This tyre gives a 140 g toy stunt car its grip and is its only springing. The car tumbles, lands on either face and runs on carpet, hard floors and dry pavement.

Interfaces, measured from the wheel's middle plane:

- Rolling diameter 45 mm; gearing and ground clearance depend on it.
- Rim seats 26.4 mm across, one each side, between 4.9 and 6.6 mm from the plane. The outer flange is 28 mm across and the inner one 30.6 mm.
- Two keys on each seat, opposite each other, 0.6 mm high and 2.4 mm wide.
- The rim's outer face lies at 7.9 mm and should not strike the floor first.
- The car's body begins 11.5 mm inboard.

It sees 60 N in a landing, with the body 4 mm off the floor, and up to 21 mN m of drive. It is fitted by hand without glue. Make 800,000 a year.

Springing and grip both point to a soft, hollow section in natural rubber. The crown is 2.4 mm thick with about 6 mm of air below it, more than the 4 mm the body has to spare. How far it gives at 60 N has to be tested.

Fourteen pitches of angular blocks stand 0.7 mm high, and lugs run over the shoulders so that it also bites when the car lies tilted. The tyre is 18 mm wide, so its sidewalls stand 1.1 mm outside the rim's face and take the knocks.

Each bead is 1.6 mm wide and 25.9 mm in bore, stretched 0.5 mm onto its seat. Notches fit over the keys, so drive does not rely on friction.

It is pressed in two halves that part at the crown, round a loose core. The bead must stretch about 50 % to come off that core, which this rubber allows.

The model, in build123d:

```python
"""Tyre."""

import functools
import math
from build123d import *

HEIGHT = 45
TYRE_R, TYRE_W = HEIGHT / 2, 18
RIM_R = 14
RIM_BACK_R = 15.3
SEAT_R = 13.2
SEAT_Z = 6.6
BEAD_GRIP = 0.25  # the tyre is stretched this much onto its seat
RIM_KEY = (0.6, 2.4)  # height, width
TREADS = 14
CARCASS = (21.8, (21.3, 4.4), (17.2, 8.7))  # radius at the crown; r, z where the shoulder begins and where it ends
TREAD_TOP = (TYRE_R, (22, 4.6), (18.3, 8.7))
TREAD_ROOT = (21.2, (20.7, 4.2), (17.6, 7.8))
LINING = (19.4, (19.15, 2.5), (16.2, 5))
CROWN_BLOCK = [(-0.7, -2.2), (1.3, -2.2), (0.7, 2.2), (-1.3, 2.2)]  # round the tyre, along the axle
SIDE_BLOCKS = [[(-1.6, -2.9), (0.6, -2.9), (2.7, -5), (1.3, -5.8)], [(3, -4.9), (5, -4.7), (6.9, -0.9), (4.9, -0.8)]]  # each has a twin half a turn about the crown block
LUG_TILT, LUG_AT = 45, (20.4, 7.4)
SHOULDER_LUGS = [[(-3.3, 2.4), (-1.7, 1.7), (-1.1, 0), (1.4, 0), (2.2, 1.3), (4, 1.8), (3.2, -2.4), (-1.9, -2.4)], [(4.7, 0.6), (6.1, 0.6), (6, -2.4), (4.3, -2.4)]]  # round the tyre, up the shoulder
LUG_SHIFT = 0.8


def spanned(shape):
    """The same shape, its free-form faces cubic with two spans or more each way, which is far quicker to cut."""
    for face in shape.faces().filter_by(GeomType.BSPLINE):
        surface = face.geom_adaptor()
        u0, u1, v0, v1 = surface.Bounds()
        surface.IncreaseDegree(max(surface.UDegree(), 3), max(surface.VDegree(), 3))
        if surface.NbUKnots() == 2:
            surface.InsertUKnot((u0 + u1) / 2, 1, 1e-9)
        if surface.NbVKnots() == 2:
            surface.InsertVKnot((v0 + v1) / 2, 1, 1e-9)
    return shape


def lofted(sections, ruled=False):
    return spanned(Solid.make_loft(sections, ruled or len(sections) == 2))


def swept(wire, way):
    if wire.edges().filter_by(GeomType.BSPLINE):
        return lofted([wire, wire.moved(Location(way))])
    return Solid.extrude(Face(wire), way)


def prism(wire, low, high):
    return swept(wire.moved(Location((0, 0, low))), (0, 0, high - low))


def over_crown(crown, shoulder, end):
    """A section's line from sidewall to sidewall: a flat arc between two rounder ones."""
    with BuildLine() as line:
        top = ThreePointArc((shoulder[0], -shoulder[1]), (crown, 0), shoulder)
        TangentArc(shoulder, end, tangent=top % 1)
        TangentArc(top @ 0, (end[0], -end[1]), tangent=-(top % 0))
    return line.line


@functools.cache
def tread_pitch():
    """The blocks of one pitch, standing at +x."""
    with BuildPart() as band:
        with BuildSketch(Plane.XZ):
            with BuildLine():
                add([over_crown(*TREAD_TOP), over_crown(*TREAD_ROOT)])
                for s in (1, -1):
                    Line(*[(r, s * z) for r, z in (TREAD_TOP[2], TREAD_ROOT[2])])
            make_face()
        revolve(axis=Axis.Z, revolution_arc=80)
    with BuildPart() as blocks:
        for twin in (0, 180):
            with Locations(Rotation(twin, 0, 0)):
                for block in [CROWN_BLOCK] * (not twin) + SIDE_BLOCKS:
                    round_by = sum(u for u, _ in block) / len(block)
                    seat = Plane.YZ.rotated((0, 0, math.degrees(round_by / TYRE_R)))
                    add(seat * prism(Wire.make_polygon([(u - round_by, v) for u, v in block]), 19, 24))
                for lug in SHOULDER_LUGS:
                    round_by = sum(u for u, _ in lug) / len(lug)
                    seat = Rotation(0, 0, math.degrees((round_by + LUG_SHIFT) / LUG_AT[0])) * Location((LUG_AT[0], 0, -LUG_AT[1])) * Rotation(0, LUG_TILT, 0) * Plane.YZ.location
                    add(prism(Wire.make_polygon([(u - round_by, v) for u, v in lug]), -2.5, 2).moved(seat))
        add(band.part.rotate(Axis.Z, -40), mode=Mode.INTERSECT)
    return blocks.part


@functools.cache
def make_tyre():
    bore, side, bead = SEAT_R - BEAD_GRIP, TYRE_W / 2, LINING[2][1]
    with BuildPart() as tyre:
        with BuildSketch(Plane.XZ):
            with BuildLine():
                add([over_crown(*CARCASS), over_crown(*LINING)])
                for s, flange in ((1, RIM_R + 0.1), (-1, RIM_BACK_R + 0.1)):
                    Polyline(*[(r, s * z) for r, z in [LINING[2], (bore, bead), (bore, SEAT_Z), (flange, SEAT_Z), (flange, 7.7)]])
                    ThreePointArc((flange, s * 7.7), (0.6 * flange + 0.4 * 16.6, s * 8.4), (16.6, s * 8.8))
                    Polyline(*[(r, s * z) for r, z in [(16.6, 8.8), (16.7, side), (17.1, side), CARCASS[2]]])  # the ridge round the sidewall
            make_face()
        revolve(axis=Axis.Z)
        with GridLocations(2 * SEAT_R, 1, 2, 1):  # notches through both beads, for the two keys on each of the rim's seats
            Box(2 * RIM_KEY[0] + 0.1, RIM_KEY[1], TYRE_W, mode=Mode.SUBTRACT)
        add([tread_pitch().rotate(Axis.Z, 360 * k / TREADS, transform=True) for k in range(TREADS)])
    return tyre.part


result = make_tyre()
```
